A strong spiral spring sits in a drawn steel case that is bolted to a rope drum. The lid closes this case, so that the spring can be handled and exchanged without ever coming loose.

- It lies between the case's flange and the drum's rim, both 163 mm across.
- Six M5 bolts pass through on a 76 mm radius, at 15° and every 60° from there.
- Three 3 mm rivets hold lid and flange together on the same radius, at 60°, 180° and 300°.
- A bush flange of 27 mm diameter stands 1 mm out of the drum, through the lid's middle.
- The spring's arbor, 30 mm across, must not fall out through the lid.
- Greased strip edges rub on the inside.
- Indoor air with oil mist; 20,000 a year.

A flat disc is enough, because flange and drum clamp it round its edge. I blank it from 0.8 mm galvanised sheet, DX51D. The zinc is already on, so the lid needs no plating afterwards.

The outside follows the flange at 163 mm. The middle hole has two limits: the bush's 27 mm flange must pass and the 30 mm arbor must not. At 28 mm it leaves 0.5 mm round the bush and overlaps the arbor by 1 mm all round.

The bolt holes are 5.3 mm and the rivet holes 3.2 mm. Nine holes have to line up with the case's flange, so one stroke pierces them and blanks the outline together; their spacing then depends on the die alone.

The model, in OpenSCAD:

```openscad
// Spring lid.

$fn = 192;

DRUM_R = 81.5;
FLANGE_BOLT_COUNT = 6;
FLANGE_BOLT_R = 76;
FLANGE_BOLT_ANGLE = 15;
FLANGE_HOLE = 5.3;
FLANGE_R = DRUM_R;
LID_T = 0.8;
CENTRE_HOLE = 28;
LID_RIVET_COUNT = 3;
LID_RIVET_ANGLE = 60;
LID_RIVET_HOLE = 3.2;

eps = 0.01;

module tube(outer, bore, length) {
    difference() {
        cylinder(d = outer, h = length);
        translate([0, 0, -eps])
            cylinder(d = bore, h = length + 2 * eps);
    }
}

module hole_circle(count, angle, r, d) {
    for (k = [0 : count - 1])
        rotate([0, 0, angle + 360 * k / count])
            translate([r, 0, -eps])
                cylinder(d = d, h = LID_T + 2 * eps);
}

difference() {
    tube(2 * FLANGE_R, CENTRE_HOLE, LID_T);
    hole_circle(FLANGE_BOLT_COUNT, FLANGE_BOLT_ANGLE, FLANGE_BOLT_R, FLANGE_HOLE);
    hole_circle(LID_RIVET_COUNT, LID_RIVET_ANGLE, FLANGE_BOLT_R, LID_RIVET_HOLE);
}
```
